- Flowmeter head housing: site wiring behind, electronics in front, in separate chambers. About 17 W leaves through the head. IP65, -20 to 45 °C.
- Datum: barrel centre; z toward the display, y up, x along the pipe.
- Covers: M95 x 1.5, stopping at z = ±19. Their mouths are bored 95.5, over a 91 x 2.5 O-ring.
- Neck: stands on a collar at y = -58, turning 90° each way. Its spigot: 23.94 across for 12 mm, then 22.85 up to 17 mm; O-ring of 1.5 cord on a 20.6 floor. M4 lock screw 4 mm up; 3 mm stop pin 8.3 mm up, on the +x side.
- M3 standoffs: front, from z = 20.5, radius 35, at 90, 215 and 325°; rear, from z = 9, at (±30, 0) and (0, -16).
- Sensor leads run from neck to front chamber. Eight wires cross at (23, 19), potted. M4 earth screw: (-23, 19), rear. Nameplate: 81 x 32, on top.
- Cable entries: two M20 x 1.5, at x = ±53, y = 37, into the rear.
- Yearly: 2,000.

Two chambers, a neck and two entries in one body would mean long milling from solid. At 2,000 a year a die pays, and A380 casts well and spreads the head's heat. The chambers open toward the covers with 1.5 to 2° of draft. Four slides form the entries, the neck and the hollows in the top and neck block. Threads and sealing faces are machined, and masked when the rest is powder coated.

A 3.5 mm wall divides the chambers. Bosses on both its sides give 11.5 mm of metal at each standoff, so M3 holes drilled 8.5 deep stay blind. A tunnel with 3 mm walls takes the sensor leads beneath the wiring chamber to the front. A cup round a 4 mm hole holds the eight wires' potting.

Cover O-rings sit in grooves 91.4 across: a 2.05 mm gap squeezes the 2.5 cord 18%. The neck is bored 24, a close turning fit, then 23, which squeezes its O-ring 20%.

CAD program (CadQuery, mm):

```python
"""Housing."""

from math import cos, hypot, radians, sin, tan
import cadquery as cq

DOWEL_D = 3
FINE_PITCH = 1.5
NECK_BORE = 24
NECK_BORE_L = 12
NOSE_BORE = 23
NOSE_BORE_L = 21
SET_D = 4
SET_Z = 4
STOP_Z = 8.3
HEAD_D = 101
SHOULDER = 19
DRAFT, CORE_DRAFT, STOCK, BLEND_R = 1.5, 3, 0.5, 1
COVER_THREAD = 95
SPIGOT_L = 16
CHAMBER_D = 88
GROOVE_D = 91.4
GROOVE_W = 3.15
WALL_REAR, WALL_FRONT = 13, 16.5  # wall between the chambers
TUNNEL_W, TUNNEL_TOP, TUNNEL_END, TUNNEL_WALL, TUNNEL_FLOOR_D = 30, -26, -14, 3, 82.5  # leads from the neck to the front chamber
PAD_L, PAD_W, PAD_TOP = 83, 34, 53.5
POCKET_L, POCKET_W, POCKET_DEPTH, TROUGH_L, TROUGH_W, TROUGH_DEPTH = 72, 30, 6.5, 13, 4, 16  # coring under the nameplate
ENTRY_Y, ENTRY_D, ENTRY_FACE = 37, 31.5, 53
ENTRY_TAP = (20, FINE_PITCH, 13, 18)  # cable entries M20 x 1.5, EN 60423
CABLE_WAY_D, CABLE_WAY_END, ENTRY_WALL = 14, 17, 3
NECK_W, NECK_END, LUG_W, LUG_END = 35, -58, 16, -25
LUG_CORE_X, LUG_CORE_W, LUG_CORE_DEPTH, NECK_CORE_D = -20.3, 4.8, 15.5, 5
BOSS_D, BOSS_REAR, BOSS_FRONT = 8, 9, 20.5
POST_TAP = (3, 0.5, 7, 8.5)
POST_R = 35
FRONT_POSTS = [(POST_R * cos(radians(a)), POST_R * sin(radians(a))) for a in (90, 215, 325)]  # uneven, so boards fit one way
REAR_POSTS = [(-30, 0), (30, 0), (0, -16)]
EARTH_AT = (-23, 19)
EARTH_D = 8
EARTH_TAP = (4, 0.7, 8.5, 11)
RIM_AT, RIM_D, RIM_BORE, RIM_FLOOR, RIM_TOP = (23, 19), 15, 10, 9, 5  # potted feedthrough
FEED_HOLE = 4
LEAD_IN_L = 1.5
BUSH_D = 18.5
PIN_D = 2
PIN_DEPTH = 5
LABEL_PINS = [(x, y) for x in (-38.5, 38.5) for y in (-13.5, 13.5)]
GROOVE_Z = SHOULDER + LEAD_IN_L
NECK_FACE = cq.Location(cq.Plane((0, NECK_END, 0), (1, 0, 0), (0, -1, 0)))
PAD_FACE = cq.Location(cq.Plane((0, PAD_TOP, 0), (1, 0, 0), (0, 1, 0)))
ENTRY_FACES = [cq.Location(cq.Plane((side * ENTRY_FACE, ENTRY_Y, 0), (0, 1, 0), (side, 0, 0))) for side in (-1, 1)]


def lean(length, angle):
    return length * tan(radians(angle))


def point(d):
    """Length of a 118 degree drill's point."""
    return lean(d / 2, 31)


def placed(body, *places):
    """Copies of a body at the given locations."""
    return cq.Compound.makeCompound([body.val().moved(place) for place in places])


def turned(*corners):
    """A round piece from corners (diameter, z), or (diameter, z, radius) where rounded."""
    half = cq.Wire.makePolygon([cq.Vector(c[0] / 2, 0, c[1]) for c in corners], close=True)
    for d, z, radius in (c for c in corners if len(c) == 3):
        corner = cq.Vector(d / 2, 0, z)
        half = half.fillet2D(radius, [min(half.Vertices(), key=lambda v: (v.Center() - corner).Length)])
    return cq.Workplane("XZ").add(half).toPending().revolve(360, (0, 0, 0), (0, 1, 0))


def drilled(d, depth):
    """The room of a blind drilled hole, down from z = 0."""
    return turned((0, 0), (d, 0), (d, -depth), (0, -depth - point(d)))


def tapped(d, pitch, tap_depth, depth, flat=False):
    """The room of a blind tapped hole, down from z = 0."""
    core = d - pitch
    return turned((0, 0), (d, 0), (d, -tap_depth), (core, -tap_depth), (core, -depth), (0, -depth - (0 if flat else point(core))))


def tunnel(wall):
    """The tunnel over the neck, grown by a wall."""
    outline = cq.Sketch().rect(TUNNEL_W + 2 * wall, HEAD_D / 2).vertices().fillet(5 + wall)
    return (
        cq.Workplane("XY", origin=(0, TUNNEL_TOP + wall - HEAD_D / 4, WALL_FRONT))
        .placeSketch(outline)
        .extrude(TUNNEL_END - wall - WALL_FRONT, taper=2)
        .faces("<Z").edges().fillet(1 + wall / 2)
    )


def chambers():
    """The cast rooms of the housing: terminal chamber, electronics chamber."""
    mouth = SHOULDER + SPIGOT_L + STOCK
    rear_d, front_d = CHAMBER_D - 2 * lean(mouth + WALL_REAR, DRAFT), CHAMBER_D - 2 * lean(mouth - WALL_FRONT, 2)

    rear = turned((0, -mouth), (CHAMBER_D, -mouth), (rear_d, WALL_REAR, 1.5), (0, WALL_REAR)).cut(tunnel(TUNNEL_WALL))
    for places, d, top in ((FRONT_POSTS + REAR_POSTS, BOSS_D, BOSS_REAR), ([EARTH_AT], EARTH_D, RIM_TOP), ([RIM_AT], RIM_D, RIM_TOP)):
        for x, y in places:
            height = WALL_REAR - top
            rear = rear.cut(cq.Solid.makeCone(d / 2, d / 2 + lean(height, CORE_DRAFT), height, cq.Vector(x, y, top)))
    rear = rear.faces(">Z").edges("%CIRCLE").filter(lambda e: e.IsClosed()).fillet(0.8)
    rear = rear.union(cq.Solid.makeCone(RIM_BORE / 2, RIM_FLOOR / 2, WALL_REAR - RIM_TOP, cq.Vector(*RIM_AT, RIM_TOP)))

    front = (
        turned((0, WALL_FRONT), (TUNNEL_FLOOR_D, WALL_FRONT), (TUNNEL_FLOOR_D - 2 * lean(WALL_FRONT - TUNNEL_END, 2), TUNNEL_END), (0, TUNNEL_END))
        .intersect(tunnel(0))
        .union(turned((0, mouth), (CHAMBER_D, mouth), (front_d, WALL_FRONT, 0.5), (0, WALL_FRONT)))
    )
    for places, d in ((FRONT_POSTS + REAR_POSTS, BOSS_D), ([EARTH_AT], EARTH_D)):
        for x, y in places:
            height = BOSS_FRONT - WALL_FRONT
            front = front.cut(cq.Solid.makeCone(d / 2 + lean(height, CORE_DRAFT), d / 2, height, cq.Vector(x, y, WALL_FRONT)))
    front = (
        front.edges("%CIRCLE")
        .filter(lambda e: abs(e.Center().z - WALL_FRONT) < 0.1 and e.IsClosed() and e.radius() < BOSS_D)
        .fillet(0.8)
    )
    return rear, front


def side_cores():
    """What the die's four slides leave hollow: both entries, the neck, the pockets under the nameplate and round the neck."""
    seat, way = ENTRY_TAP[3] - STOCK, ENTRY_FACE - CABLE_WAY_END
    entry_d, neck_d, neck_l = ENTRY_TAP[0] - FINE_PITCH - STOCK, NOSE_BORE, 23
    entry = turned((0, STOCK), (entry_d, STOCK), (entry_d - 2 * lean(seat, 2), -seat), (CABLE_WAY_D, -seat),
                   (CABLE_WAY_D - 2 * lean(way - seat, 2.5), -way), (0, -way))
    neck = turned((0, STOCK), (neck_d, STOCK), (neck_d - 2 * lean(neck_l, 2), -neck_l), (0, -neck_l))

    # the wall that stays over the end of each entry
    roof = cq.Workplane("XY").circle(BUSH_D / 2 + ENTRY_WALL).extrude(ENTRY_TAP[3]).faces("<Z").edges().fillet(ENTRY_WALL)
    roof_x = ENTRY_FACE - ENTRY_TAP[3] - ENTRY_WALL
    roofs = placed(roof, *(cq.Location((side * roof_x, 0, ENTRY_Y - PAD_TOP), (0, 1, 0), side * 90) for side in (-1, 1)))
    troughs = (
        cq.Workplane("XY", origin=(0, 0, -POCKET_DEPTH))
        .rarray(POCKET_L - TROUGH_L - 2.5, POCKET_W - TROUGH_W - 2.5, 2, 2)
        .slot2D(TROUGH_L, TROUGH_W)
        .extrude(-TROUGH_DEPTH, taper=2.5)
    )
    barrel = cq.Workplane("XZ", origin=(0, PAD_W / 2, -PAD_TOP)).circle(CHAMBER_D / 2 + 2).extrude(PAD_W)
    pocket = (
        cq.Workplane("XY")
        .placeSketch(cq.Sketch().rect(POCKET_L, POCKET_W).vertices().fillet(3))
        .extrude(-POCKET_DEPTH, taper=5)
        .faces("<Z").edges().fillet(0.5)
        .cut(roofs)
        .union(troughs)
        .cut(barrel)
    )

    lug_cores = (
        cq.Sketch()
        .push([(LUG_CORE_X, 0)]).rect(LUG_CORE_W, LUG_W - 5)
        .reset().vertices().fillet(1.8)
        .reset().rarray(NECK_W - 9.5, NECK_W - 11, 2, 2).circle(NECK_CORE_D / 2)
        .reset()
    )
    lug = (
        cq.Workplane("XY", origin=(0, 0, 2 * STOCK))
        .placeSketch(lug_cores)
        .extrude(-LUG_CORE_DEPTH, taper=CORE_DRAFT)
        .faces("<Z").edges().fillet(0.8)
    )
    return [placed(entry, *ENTRY_FACES), placed(neck, NECK_FACE), placed(pocket, PAD_FACE), placed(lug, NECK_FACE)]


def drafted_block(left, right, bottom, top, width):
    """A block with round corners that narrows both ways from the die's parting."""
    return (
        cq.Workplane("XY")
        .moveTo((left + right) / 2, (bottom + top) / 2)
        .rect(right - left, top - bottom)
        .extrude(width / 2, taper=DRAFT)
        .mirror("XY", union=True)
        .edges("(<Z or >Z) and |Y").fillet(2)
    )


def housing_outside():
    """The housing as cast, solid; the die parts at z = 0."""
    shoulder, spigot, face = SHOULDER + STOCK, COVER_THREAD + STOCK, ENTRY_FACE + STOCK
    half = [(HEAD_D - 2 * lean(shoulder, DRAFT), shoulder), (spigot + 2 * lean(SPIGOT_L, DRAFT), shoulder), (spigot, shoulder + SPIGOT_L), (0, shoulder + SPIGOT_L)]
    entries = cq.Location(cq.Plane((0, ENTRY_Y, 0), (0, 1, 0), (1, 0, 0)))

    def on_barrel(edge):
        middle = edge.positionAt(0.5)
        return abs(hypot(middle.x, middle.y) - HEAD_D / 2) < 0.6

    outside = turned(*[(d, -z) for d, z in reversed(half)], (HEAD_D, 0, 50), *half)
    outside = outside.union(placed(turned((0, face), (ENTRY_D, face, 2.5), (ENTRY_D, -face, 2.5), (0, -face)), entries))
    # where the entries meet the barrel
    outside = outside.edges().filter(lambda e: on_barrel(e) and e.positionAt(0.5).y > 20).fillet(BLEND_R)
    bottom = NECK_END - 2 * STOCK
    outside = outside.union(drafted_block(-NECK_W / 2, NECK_W / 2, bottom, 0, NECK_W).union(drafted_block(LUG_END, 0, bottom, 0, LUG_W)))
    # where the neck and its lug meet the barrel
    outside = outside.edges().filter(lambda e: on_barrel(e) and e.positionAt(0.5).y < -40).fillet(BLEND_R)
    above = cq.Workplane("XY", origin=(0, PAD_TOP, 0)).box(2 * PAD_L, 10, 2 * PAD_W, centered=(True, False, True))
    return outside.union(drafted_block(-PAD_L / 2, PAD_L / 2, PAD_TOP / 2, PAD_TOP + 1, PAD_W)).cut(above)


def housing_casting():
    casting = housing_outside()
    for room in (*chambers(), *side_cores()):
        casting = casting.cut(room)
    return casting


end, wide = SHOULDER + SPIGOT_L, HEAD_D + 2
spigot = turned((wide, SHOULDER - 0.6), (HEAD_D - 0.8, SHOULDER - 0.6), (HEAD_D - 2, SHOULDER), (COVER_THREAD, SHOULDER), (COVER_THREAD, GROOVE_Z),
                (GROOVE_D, GROOVE_Z), (GROOVE_D, GROOVE_Z + GROOVE_W), (COVER_THREAD, GROOVE_Z + GROOVE_W),
                (COVER_THREAD, end - 1.5), (COVER_THREAD - 3, end), (0, end), (0, end + 1), (wide, end + 1))
neck = turned((0, 1), (2 * NECK_W, 1), (2 * NECK_W, 0), (NECK_BORE + 0.6, 0), (NECK_BORE, -lean(0.3, 60)), (NECK_BORE, -NECK_BORE_L),
              (NOSE_BORE, -NECK_BORE_L - lean(NECK_BORE - NOSE_BORE, 60) / 2), (NOSE_BORE, -NOSE_BORE_L), (0, -NOSE_BORE_L))
entry_facing = cq.Workplane("XY").circle(ENTRY_D / 2).extrude(1)
set_hole = cq.Workplane("YZ", origin=(LUG_END, NECK_END + SET_Z, 0)).circle(SET_D / 2).extrude(-LUG_END)
stop_hole = cq.Workplane("YZ", origin=(0, NECK_END + STOP_Z, 0)).circle(DOWEL_D / 2).extrude(NECK_W / 2)
feed_hole = cq.Workplane("XY", origin=(*RIM_AT, RIM_TOP)).circle(FEED_HOLE / 2).extrude(WALL_FRONT - RIM_TOP)

housing = (
    housing_casting()
    .cut(spigot)
    .cut(spigot.mirror("XY"))
    .cut(placed(entry_facing, *ENTRY_FACES))
    .cut(placed(tapped(*ENTRY_TAP, flat=True), *ENTRY_FACES))
    .cut(placed(neck, NECK_FACE))
    .cut(set_hole)
    .cut(stop_hole)
    .cut(placed(drilled(PIN_D, PIN_DEPTH), *(PAD_FACE * cq.Location((x, y, 0)) for x, y in LABEL_PINS)))
    .cut(placed(tapped(*POST_TAP), *(cq.Location((x, y, BOSS_FRONT)) for x, y in FRONT_POSTS)))
    .cut(placed(tapped(*POST_TAP), *(cq.Location((x, y, BOSS_REAR), (1, 0, 0), 180) for x, y in REAR_POSTS)))
    .cut(placed(tapped(*EARTH_TAP), cq.Location((*EARTH_AT, RIM_TOP), (1, 0, 0), 180)))
    .cut(feed_hole)
)

result = housing
```
